Please design the enclosure of a wafer shipper: one part that both carries and covers a diced wafer on its hoop ring. We need 100,000 a year.

Datum: hoop axis and large hoop's underside.
- Large hoop: 152 mm outside, 140 to 141 mm bore, top at 6 mm. A tight one measures 152.7 x 140.2 mm.
- Small hoop, used alternatively: 135 x 123 mm, 7 mm high.
- Wafers lie on 0.09 mm tape across the hoop's top: 125 x 0.625 mm (large), 100 x 0.525 mm (small).

Hoops may move 0.6 mm off centre or axially. Keep 0.5 mm over the wafer, either way up. Fingers must reach the hoop's side.

It shuts by hand with at most 20 N at any point and holds through 50 g with 35 g inside. Stacked shippers locate each other and carry 20 N clear of the wafer.

Limits: 220 x 220 mm shut, 70 g, -20 to 60 °C, static-dissipative.

Seventy grams for a base and a cover points to thin sheet. I vacuum form both halves and their hinge flat, in one piece, from 0.6 mm carbon-loaded PET: about 58 g.

Two concentric grooves centre the hoops, 152.8 mm across for the large and 135.5 mm for the small. The lid's face stops the large hoop at 6.5 mm. Four ribs at 7.8 mm stop the small one, whose floor is raised 0.5 mm, and still clear the 125 mm wafer by 0.58 mm upside down. Pockets on the diagonals admit fingertips.

An undercut latch would catch on the tool, so four corners at 1° draft grip by 0.25 mm; the holding force needs testing. The sloping sides between them guide the lid on.

The hinge is a formed 60° trough that curls to a 1 mm inside radius.

Corner bosses 9.4 mm high enter the next base's hollow platform and keep it 0.3 mm off the relief over the wafer.

The model, in build123d:

```python
"""Shell. Base, hinge and lid in one skin. It leaves the forming tool lying flat, with all its features."""

from functools import cache
from math import radians, tan
from build123d import *

WALL = 0.48
DRAFT = 3
EDGE_R, BLEND_R = 1.2, 0.8
SLAB, SLAB_H = 220, 20  # the solid that each half is skinned from
WIDTH, FRONT, BACK = 188, 101.5, 85.5
FRONT_R, BACK_R, NECK_R = 17, 8, 2
NOTCH_D, NOTCH_R = 20, 1.5
BASE_NOTCHES, LID_NOTCHES = 124, 77
HINGE_W, BEAD_Y, BEAD_H = 172, 88.6, 2.7
TROUGH, FOLD_R = 60, 1  # the trough's arc as formed, and its inside radius when shut
LID_OPEN, FLAT = 118, 180
CROWN = Axis((0, BEAD_Y, BEAD_H - BLEND_R), (-1, 0, 0))
TO_FOLD = Vector(0, 0, 1).rotate(Axis.X, -TROUGH)
FOLD = CROWN.position + TO_FOLD * (BLEND_R + FOLD_R)  # centre of the shut fold
BEAD = [(87.3, 0), (87.5, BEAD_H)]  # (y, z) of each bend
CHANNEL = [(86.4, 0), (86.8, FOLD.Z + FOLD_R)]
PLATFORM, PLATFORM_H, RECESS_H, SIDE_DRAFT = 168.4, 5.5, 6.5, 16
CORNER, CORNER_R, RUN_OUT_R = 52.5, 30.7, 2.5  # centre and foot radius of the set-in corners, and the round in which they end
CORNER_DRAFT = 1  # a self-locking taper in place of an undercut, which would hold the shell on its tool
SIDE_PLAY, CORNER_GRIP = 0.25, 0.25  # radial; the two thin walls give by the grip, and each corner holds about 10 N
CORNER_WALL = 0.4  # the upright corners form thinner than the mean and grip with their free side, so the tool is cut for this wall there
HOOP_OD = 152
LEAST_BORE = 140
SMALL_HOOP_OD = 135  # trade size for 100 mm wafers
SEAT_H, SEAT_R = 0.5, 3  # the inner floor lifts the small hoop to the lid's ribs
HOOP_PLAY, RIDGE_PLAY, GROOVE_R = 0.4, 0.25, 0.3
RIDGE_ID, RIDGE_OD, RIDGE_H, RIDGE_R = SMALL_HOOP_OD + 2 * RIDGE_PLAY, LEAST_BORE - 2 * RIDGE_PLAY, 4.6, 0.7
RIDGE_DRAFT = 1.5  # on its inner wall, which shrinks away from the tool
DISC_D, DISC_H, DISC_R = 119, SEAT_H + 3, 1.6
POCKET_AT, POCKET_D, POCKET_FLOOR_R, POCKET_MOUTH_R = 78, 16, 4, 2
GAP_W, GAP_DRAFT, GAP_R = 16, 12, 1.5
RELIEF_D, RELIEF_H, RELIEF_DRAFT = 145.5, 3.6, 20
RIB_TIP, RIB_W, RIB_R, RIB_EDGE_R, RIB_DRAFT = 60, 7, 3, 1, 8
RIB_H = 2.3  # level from root to tip: the ribs stop the small hoop, and clear a 125 mm wafer on the large one by 1 mm upright and 0.58 mm upside down
BOSS_ARC, BOSS_W, BOSS_DRAFT = 23.8, 9.5, 4
STACK_GAP = 0.3  # between the relief and the next base, which stands on the bosses
BOSS_H = PLATFORM_H + RELIEF_H + STACK_GAP


def lean(height, angle=DRAFT):
    return height * tan(radians(angle))


def shift(grow, draft=DRAFT):
    """How far the foot of a sloping wall moves sideways when wall and floor both move out by grow."""
    return lean(grow, 45 - draft / 2)


def edges_at(part, z):
    """The level edges at one height, without the slab's own."""
    level = part.edges().filter_by(lambda e: all(abs((e @ t).Z - z) < 1e-4 for t in (0, 0.5, 1)))
    return level.filter_by(lambda e: abs((e @ 0).X) < WIDTH / 2)


def corner_room(height, radius, grow):
    """The room by which a corner is set in at its foot, so that it stands upright between the sloping sides."""
    foot, clear, top = radius + shift(grow * CORNER_WALL / WALL, CORNER_DRAFT), radius + RUN_OUT_R, height + grow
    with BuildPart() as room:
        with BuildSketch(Plane.XZ) as section:
            Polygon((foot, grow), (clear, grow), (clear, top), (foot - lean(height, CORNER_DRAFT), top), align=None)
            fillet(section.vertices().sort_by_distance((foot, grow))[0], BLEND_R - grow)
        revolve(revolution_arc=90)
        run_out = revolve(section.sketch, Axis((clear, 0, 0), (0, 0, 1)), 90)
        mirror(run_out, Plane.XZ.rotated((0, 0, 45)))
    return room.part


def deck(hinge, height, edge_r, side_play, corner_r, grow):
    """A flange with its half of the hinge and of the closure. grow moves every face outward."""
    size = PLATFORM + 2 * (side_play + shift(grow, SIDE_DRAFT))
    with BuildPart() as body:
        with BuildSketch(Plane.YZ) as side:
            end = SLAB / 2
            Polygon((-end, 0), (-end, -SLAB_H), (end, -SLAB_H), (end, hinge[-1][1]), *hinge[::-1], align=None)
            fillet(side.vertices().filter_by_position(Axis.X, BACK, BEAD_Y), BLEND_R)
            offset(amount=grow, kind=Kind.INTERSECTION)
        extrude(amount=SLAB / 2, both=True)
        with BuildSketch(Plane.XY.offset(grow)):
            RectangleRounded(size, size, size / 2 - CORNER)
        extrude(amount=height, taper=SIDE_DRAFT)
        fillet(edges_at(body, height + grow), edge_r + grow)
        fillet(edges_at(body, grow), BLEND_R - grow)
        with PolarLocations(0, 4), Locations((CORNER, CORNER)):
            add(corner_room(height, corner_r, grow), mode=Mode.SUBTRACT)
    return body.part


@cache
def base_form(grow):
    """All that lies under the base's inner face (grow 0) or under its outer face (-WALL)."""
    top = PLATFORM_H + grow
    with BuildPart() as body:
        add(deck(BEAD, PLATFORM_H, EDGE_R, 0, CORNER_R, grow))

        # the well for the hoops, with finger pockets on the diagonals, is sunk too deep and then floored
        with BuildPart(mode=Mode.SUBTRACT) as well:
            with BuildSketch(Plane.XY.offset(top)), PolarLocations(POCKET_AT, 4, 45), Locations(Rot(0, 0, 180)):
                Circle(POCKET_D / 2 - shift(grow))
            extrude(amount=-PLATFORM_H - GROOVE_R, taper=DRAFT)
            fillet(edges_at(well, grow - GROOVE_R), POCKET_FLOOR_R - grow)
            with BuildSketch(Plane.XY.offset(top)):
                Circle(HOOP_OD / 2 + HOOP_PLAY + lean(PLATFORM_H) - shift(grow))
            extrude(amount=-2 * PLATFORM_H, taper=DRAFT)
            fillet(well.edges(Select.NEW), POCKET_MOUTH_R + grow)
            split(bisect_by=Plane.XY.offset(grow))
            fillet(edges_at(well, grow), GROOVE_R - grow)
        fillet(body.faces().filter_by(Plane.XY).sort_by(Axis.Z)[-1].inner_wires()[0].edges(), EDGE_R + grow)

        # the inner groove's floor, and the central disc
        with BuildSketch(Plane.XZ), Locations((0, grow)):
            Polygon((0, 0), (RIDGE_OD / 2, 0), (RIDGE_ID / 2, SEAT_H), (0, SEAT_H), align=None)
        revolve()
        fillet(body.edges(Select.LAST).filter_by(GeomType.CIRCLE), SEAT_R)
        with BuildSketch(Plane.XY.offset(grow)):
            Circle(DISC_D / 2 + shift(grow))
        extrude(amount=DISC_H, taper=DRAFT)
        fillet(body.edges(Select.NEW), GROOVE_R - grow)
        fillet(edges_at(body, DISC_H + grow), DISC_R + grow)

        # the ridge between the two grooves, broken beside the pockets
        with BuildPart() as ridge:
            inner, outer, crest = RIDGE_ID / 2 - shift(grow, RIDGE_DRAFT), RIDGE_OD / 2 + shift(grow), RIDGE_H + grow
            with BuildSketch(Plane.XZ.rotated((0, 0, 45))):
                Polygon((inner, grow), (outer, grow), (outer - lean(RIDGE_H), crest), (inner + lean(RIDGE_H, RIDGE_DRAFT), crest), align=None)
            revolve()
            foot = GAP_W / 2 - shift(grow, GAP_DRAFT)
            mouth = foot + lean(RIDGE_H, GAP_DRAFT)
            for turn in (45, -45):
                with BuildSketch(Plane.XZ.rotated((0, 0, turn))), Locations((0, grow)):
                    Polygon((-foot, 0), (foot, 0), (mouth, RIDGE_H), (-mouth, RIDGE_H), align=None)
                extrude(amount=RIDGE_OD, both=True, mode=Mode.SUBTRACT)
            fillet(edges_at(ridge, crest).filter_by(GeomType.LINE), GAP_R + grow)
            fillet(edges_at(ridge, crest).filter_by(GeomType.CIRCLE), RIDGE_R + grow)
        fillet(body.edges(Select.NEW), GROOVE_R - grow)
    return body.part


@cache
def lid_form(grow):
    """All that lies under the shut lid's inner face (grow 0) or under its outer face (WALL)."""
    roof = RECESS_H + grow
    with BuildPart() as body:
        add(deck(CHANNEL, RECESS_H, BLEND_R, SIDE_PLAY, CORNER_R - CORNER_GRIP, grow))

        # the relief over the wafer, and the four flat ribs that stand in it
        with BuildSketch(Plane.XY.offset(roof).rotated((0, 0, 45))):
            Circle(RELIEF_D / 2 + shift(grow, RELIEF_DRAFT))
        extrude(amount=RELIEF_H, taper=RELIEF_DRAFT)
        with BuildPart(mode=Mode.SUBTRACT) as ribs:
            spread = lean(RIB_H, RIB_DRAFT) - shift(grow, RIB_DRAFT)
            with BuildSketch(Plane.XY.offset(roof + RELIEF_H)), PolarLocations(RELIEF_D / 2, 4):
                RectangleRounded(RELIEF_D - 2 * (RIB_TIP - spread), RIB_W + 2 * spread, RIB_R + spread)
            extrude(amount=-RIB_H, taper=RIB_DRAFT)
            fillet(edges_at(ribs, roof + RELIEF_H - RIB_H), RIB_EDGE_R - grow)
        fillet(body.edges(Select.NEW) - edges_at(body, roof + RELIEF_H), RIB_EDGE_R + grow)
        fillet(edges_at(body, roof + RELIEF_H), BLEND_R + grow)

        # corner pockets, whose backs locate and carry the hollow corners of the next base in a stack
        with BuildSketch(Plane.XY.offset(roof)):
            with BuildLine(mode=Mode.PRIVATE):
                arc = CenterArc((CORNER, CORNER), BOSS_ARC, 0, 90)
            with PolarLocations(0, 4):
                SlotArc(arc, BOSS_W + 2 * shift(grow, BOSS_DRAFT))
        extrude(amount=BOSS_H, taper=BOSS_DRAFT)
        fillet(edges_at(body, roof + BOSS_H), BLEND_R + grow)
        land = body.faces().filter_by(Plane.XY).filter_by_position(Axis.Z, roof - 0.01, roof + 0.01)[0]
        fillet(land.inner_wires().edges(), BLEND_R - grow)
    return body.part


def flange(notches, fold_y):
    """The trimmed outline of one half, as far as the fold."""
    with BuildSketch() as outline:
        with Locations((0, -FRONT)):
            Rectangle(WIDTH, FRONT + BACK, align=(Align.CENTER, Align.MIN))
        fillet(outline.vertices().group_by(Axis.Y)[0], FRONT_R)
        fillet(outline.vertices().group_by(Axis.Y)[-1], BACK_R)
        with Locations((-notches / 2, -FRONT), (notches / 2, -FRONT)):
            Circle(NOTCH_D / 2, mode=Mode.SUBTRACT)
        fillet(outline.vertices().group_by(Axis.Y)[0].sort_by(Axis.X)[1:-1], NOTCH_R)
        Rectangle(HINGE_W, fold_y, align=(Align.CENTER, Align.MIN))
        fillet(outline.vertices().group_by(Axis.Y)[-2], NECK_R)
    return outline.sketch


def skin(above, below, outline):
    """One half: the sheet between its two faces, trimmed to the outline."""
    with BuildPart() as half:
        add(above)
        add(below, mode=Mode.SUBTRACT)
        extrude(outline, amount=SLAB_H - 1, both=True, mode=Mode.INTERSECT)
    return half.part


def fold(opening):
    """Axis and arc of the trough with the lid so far open. It keeps its length, so its radius grows as it uncurls."""
    arc = FLAT + TROUGH - opening
    return Axis(FOLD + TO_FOLD * (FOLD_R + WALL / 2) * opening / arc, (1, 0, 0)), arc


def opened(lid, opening):
    """Takes what is drawn in the shut lid's place to the end of the trough."""
    axis, arc = fold(0)
    return lid.rotate(axis, -arc).rotate(*fold(opening))


def web(opening, width=HINGE_W):
    """The back of the bead and the trough."""
    with BuildPart() as strip:
        with BuildSketch(Plane.XZ.offset(-BEAD_Y)) as section, Locations((0, BEAD_H - WALL / 2)):
            Rectangle(width, WALL)
        revolve(axis=CROWN, revolution_arc=TROUGH)
        revolve(section.sketch.rotate(CROWN, TROUGH), *fold(opening))
    return strip.part


opening = LID_OPEN

base = skin(base_form(0), base_form(-WALL), flange(BASE_NOTCHES, BEAD_Y))
lid = skin(lid_form(WALL), lid_form(0), flange(LID_NOTCHES, FOLD.Y))
with BuildPart() as shell:
    add([base, web(opening), opened(lid, opening)])

result = shell.part
```
